Two side plates, 33 mm apart, carry the forearm in a wheelchair's powered arm support. Along the forearm from a datum near the elbow, positive toward the shoulder, a guide shoe 24 mm long and 16 mm wide slides in each plate, its middle moving from −118 to −33 mm on a line 4 mm behind the arm's axis; an M8 pivot screw crosses that line at +22 mm, and the actuator's nose is held by two M5 screws at −152 mm, 11 mm to either side of it. The plates run on to −332 mm, where a cross block may sit. The user can lean on the wrist, 380 mm out, with 295 N per plate, the actuator holds 4 kN per plate, and 200 plates are made a year.

The long slot weakens the plate just where the wrist load bends it most, so that section decides. With the arm raised the shoe stands at −33 mm, and the moment there is 295 × 0.347 = 102 N m. Beside the slot, 12 mm of metal remain in front and 5.4 mm behind. In 5 mm S355 that gives about 166 MPa for the plate as a whole, under half of yield. The two strips also bend by themselves between the shoe and the slot's end; that comes on top and is still to be tested.

The outline is laser cut, but the slot is then milled to 16.08 mm, because the shoe should slide with only 0.08 mm of play. Its corners have a radius of 3.2 mm for the cutter. It is 119 mm long: 85 mm of travel, the shoe, and 5 mm spare at each end.

The actuator's screws load their holes with 2,000 / (5 × 5) = 80 MPa. Toward the wrist, where the moment fades, the plate tapers to 14 mm.

The part in OpenSCAD (millimetres):

```openscad
// Forearm cheek.

$fn = 96;
eps = 0.5;

FOREARM_LEAN = 13;
ELBOW_LIFT = 77;
CLEARANCE_5 = 5.5;

function turned(p, a) = [p[0] * cos(a) - p[1] * sin(a), p[0] * sin(a) + p[1] * cos(a)];

function unit(v) = v / norm(v);

// The points of the arc that rounds corner p between its neighbours.
function rounded(before, p, after, radius) =
    let (
        u = unit(p - before),
        v = unit(after - p),
        turn = atan2(u[0] * v[1] - u[1] * v[0], u * v),
        start = p - u * radius * tan(abs(turn) / 2),
        spoke = sign(turn) * radius * [u[1], -u[0]],
        steps = max(2, ceil($fn * abs(turn) / 360))
    )
    [for (i = [0:steps]) start - spoke + turned(spoke, turn * i / steps)];

// A closed outline through corners [u, v, radius].
module outline(corners) {
    count = len(corners);
    points = [for (c = corners) [c[0], c[1]]];
    polygon([
        for (k = [0:count - 1])
            each corners[k][2] > 0
                ? rounded(points[(k + count - 1) % count], points[k], points[(k + 1) % count], corners[k][2])
                : [points[k]]
    ]);
}

function rectangle(u, v, width, height, radius = 0) =
    [for (s = [[-1, -1], [1, -1], [1, 1], [-1, 1]]) [u + s[0] * width / 2, v + s[1] * height / 2, radius]];

module drilled(spots, d, t) {
    for (p = spots)
        translate([p[0], p[1], -eps])
            cylinder(d = d, h = t + 2 * eps);
}

SLOT_W = -4;
SLOT_FROM = -118;
ELBOW_BARREL_V = 22;
LINK_PIVOT = [28, -56];
ELBOW_PIVOT = turned([SLOT_W, SLOT_FROM], FOREARM_LEAN);
ELBOW_BARREL = turned([SLOT_W, ELBOW_BARREL_V], FOREARM_LEAN);
LINK_L = norm(LINK_PIVOT - ELBOW_BARREL);

// From the shoe's middle along the slot to the pivot screw, which a link ties to the upper arm,
// with the forearm lifted by this angle.
function barrel_reach(lift) =
    let (p = turned(LINK_PIVOT - ELBOW_PIVOT, -FOREARM_LEAN - lift))
    p[1] + sqrt(LINK_L * LINK_L - p[0] * p[0]);

ELBOW_STROKE = barrel_reach(0) - barrel_reach(ELBOW_LIFT);
FOREARM_T = 5;
SHOE = [24, 16, FOREARM_T];
SHOE_PLAY = 0.08;
FOREARM_FRONT = 16;
FOREARM_REAR = -21;
FOREARM_END = -332;

// the actuator's nose is screwed between the cheeks
ELBOW_NOSE_V = -140;
NOSE_BLOCK = 24;
NOSE_SCREWS = [-11, 11];

FOREARM_HEEL = [
    [FOREARM_FRONT, -10, 30],
    [SLOT_W + 13, ELBOW_BARREL_V + 13, 13],
    [SLOT_W - 13, ELBOW_BARREL_V + 13, 13],
    [FOREARM_REAR + 3, -124, 20],
    [FOREARM_REAR, -138, 20]
];
FOREARM_OUTLINE = [
    [2, FOREARM_END, 3],
    [FOREARM_FRONT, FOREARM_END, 0],
    each FOREARM_HEEL,
    [FOREARM_REAR, -170, 30]
];
FOREARM_SLOT = rectangle(SLOT_W, SLOT_FROM + ELBOW_STROKE / 2, SHOE[1] + SHOE_PLAY, ELBOW_STROKE + SHOE[0] + 10, 3.2);

module nose_holes() {
    drilled([for (w = NOSE_SCREWS) [SLOT_W + w, ELBOW_NOSE_V - NOSE_BLOCK / 2]], CLEARANCE_5, FOREARM_T);
}

module forearm_holes() {
    drilled([[SLOT_W, ELBOW_BARREL_V]], 8.5, FOREARM_T);
    nose_holes();
}

difference() {
    linear_extrude(height = FOREARM_T)
        difference() {
            outline(FOREARM_OUTLINE);
            outline(FOREARM_SLOT);
        }
    forearm_holes();
}
```
